On top of a small servo, this piece carries the upright plate of an ultrasonic sensor and swings with it 90° each way; the whole head weighs 18 g. Measured in mm from the turning axis, the servo's two-armed horn reaches 16 to each side, is 5.3 wide as far as x ±10 and 1.5 thick, and has a screw head 4 across and 1.6 high at its centre. The plate is 3.5 thick and stands 7 ahead of the axis, with 5.5 wide tabs at x ±16.75 and an M3 screw from below midway between them. If a pupil holds the head, the servo stalls at 0.18 N m. Production is 2,000 a year without moulds.

A flat foot of 3.5 mm acrylic, laser cut, is enough for an 18 g head. Two cable ties lash it to the horn's arms, which avoids drilling the small plastic horn. They sit 8 mm each side of the axis, where the arms still have their full width. At stall each takes 0.18 / 0.016 = 11 N, well under the 80 N that a 2.5 mm tie holds.

The four 3.5 mm tie holes are set so that a tight strap lies against the horn's edges. A 5 mm centre hole clears the horn's screw head, so the foot lies flat.

The tab slots are 0.4 mm larger than the tabs, since sheet varies. The foot is 53 mm wide, which leaves almost 7 mm outside each slot, and reaches 12 mm forward for 3 mm of acrylic ahead of them. Its corners are rounded because it swings near fingers.

The model, in build123d:

```python
"""Servo foot."""

import math
from build123d import *

SIDES = (1, -1)  # left, right
M3_HOLE = 3.2
TIE_W = 2.5
TIE_HOLE = 3.5
TIE_INSET = math.sqrt(TIE_HOLE**2 - TIE_W**2) / 2  # a strap drawn tight lies this far from the middle of its hole
SHEET = 3.5  # every acrylic piece
TAB_PLAY = 0.4
HORN_W = 5.3
FOOT_W, FOOT_FRONT, FOOT_BACK, FOOT_CORNER, FOOT_CENTRE_HOLE = 53, -12, 9, 3, 5
HORN_TIE_X = 8
PLATE_Y = -7
PLATE_TAB_X = 16.75
PLATE_TAB = 5.5
CUT = Mode.SUBTRACT


def holes(d, at):
    """Round holes in the open sketch."""
    with Locations(*at):
        Circle(d / 2, mode=CUT)


def windows(width, height, at):
    """Rectangular holes in the open sketch."""
    with Locations(*at):
        Rectangle(width, height, mode=CUT)


def strip(width, y0, y1, corner):
    """A rounded bar across the middle of the open sketch."""
    with Locations((0, (y0 + y1) / 2)):
        RectangleRounded(width, y1 - y0, corner)


def pair(x, y):
    return [(side * x, y) for side in SIDES]


def four(x, y):
    return pair(x, -y) + pair(x, y)


with BuildPart() as foot:
    with BuildSketch():
        strip(FOOT_W, FOOT_FRONT, FOOT_BACK, FOOT_CORNER)
        holes(FOOT_CENTRE_HOLE, [(0, 0)])  # over the horn's screw
        holes(M3_HOLE, [(0, PLATE_Y)])
        holes(TIE_HOLE, four(HORN_TIE_X, HORN_W / 2 + TIE_INSET))
        windows(PLATE_TAB + TAB_PLAY, SHEET + TAB_PLAY, pair(PLATE_TAB_X, PLATE_Y))
    extrude(amount=SHEET)

result = foot.part
```
